A plastic connector housing hangs on a vertical pole. Hands push plugs into it, and that load should reach the pole through metal. This cross-piece does it; two per cart, 1,200 a year.

Datum: the pole's axis, x to the right, z to the user.

- Pole: 38.1 mm across, with a tapped M5 hole in its back. That screw clamps with 3 kN.
- The front housing's metal posts end at x = ±87, z = -17, and are held by M4 screws from behind.
- The rear housing's bosses end at z = -27, at x = 0, ±60 and ±87. Those at ±60 take 2.9 mm tapping screws from the front.

Worst case: 50 N toward the back, 111 mm beside the pole, which puts 57 N on one post. It works beside an MRI magnet.

The push tries to turn the piece round the pole with 50 × 0.111 = 5.6 N·m. I cut a 38.1 mm seat that wraps almost half the pole, up to z = -4. The 3 kN clamp then holds at least 0.15 × 3,000 × 0.019 = 8.6 N·m by friction.

Posts and bosses fix the arms' thickness at 10 mm, from z = -27 to -17. With 12 mm height, an arm's root at x = 42 has 200 mm³ of modulus, and 57 N × 45 mm gives 13 MPa. The weakest place is behind the pole: 8 mm thick, with a 5.5 mm screw hole. There 57 N × 87 mm over 68 mm³ makes about 73 MPa, less than half the yield of 5052-H32.

The profile is laser-cut from 12 mm aluminium plate, which is non-magnetic. The five screw holes run through its edge, so they are drilled in a jig: 5.5 mm in the middle, 3.4 mm at ±60 and 4.5 mm at ±87.

The part in CadQuery (millimetres):

```python
"""Panel yoke. Its seat is screwed on the back of the pole, and the front shell's posts stand on its ends: a hand's load reaches the pole through metal. The origin is on the pole's axis, at half the piece's height; x points right, y up and z to the user."""

import cadquery as cq

CLEAR = {2: 2.4, 2.5: 2.9, 3: 3.4, 4: 4.5, 5: 5.5, 6: 6.6, 8: 9}  # ISO 273 clearance holes
POLE_D = 38.1
YOKE_T = 12
YOKE_M = 5
YOKE_BACK, YOKE_HALF, YOKE_ROOT, YOKE_HORN = -27, 93, 42, (24, -4)
YOKE_SCREW_X, PANEL_POST_X, PANEL_POST_Z, PANEL_POST_L = 60, 87, 73, 45
YOKE_FACE = PANEL_POST_Z - 2 * PANEL_POST_L

YOKE_HOLES = [(0, CLEAR[YOKE_M]), *[(s * x, d) for s in (-1, 1) for x, d in ((YOKE_SCREW_X, CLEAR[3]), (PANEL_POST_X, CLEAR[4]))]]  # x and diameter

right = [(YOKE_HALF, YOKE_BACK), (YOKE_HALF, YOKE_FACE), (YOKE_ROOT, YOKE_FACE), YOKE_HORN]
yoke = (
    cq.Workplane("XZ")
    .polyline(right + [(-x, z) for x, z in reversed(right)])
    .close()
    .extrude(YOKE_T / 2, both=True)
)
yoke = yoke.edges("|Y and (<X or >X)").fillet(1)
yoke = yoke.edges("|Y").filter(lambda e: abs(abs(e.Center().x) - YOKE_ROOT) < 0.1).fillet(10)
yoke = yoke.edges("|Y and >Z").fillet(3)

# seat for 38.1 mm tube
yoke = yoke.cut(cq.Workplane("XZ").circle(POLE_D / 2).extrude(YOKE_T, both=True))

for x, d in YOKE_HOLES:
    yoke = yoke.cut(cq.Workplane("XY").center(x, 0).circle(d / 2).extrude(YOKE_BACK))

result = yoke
```
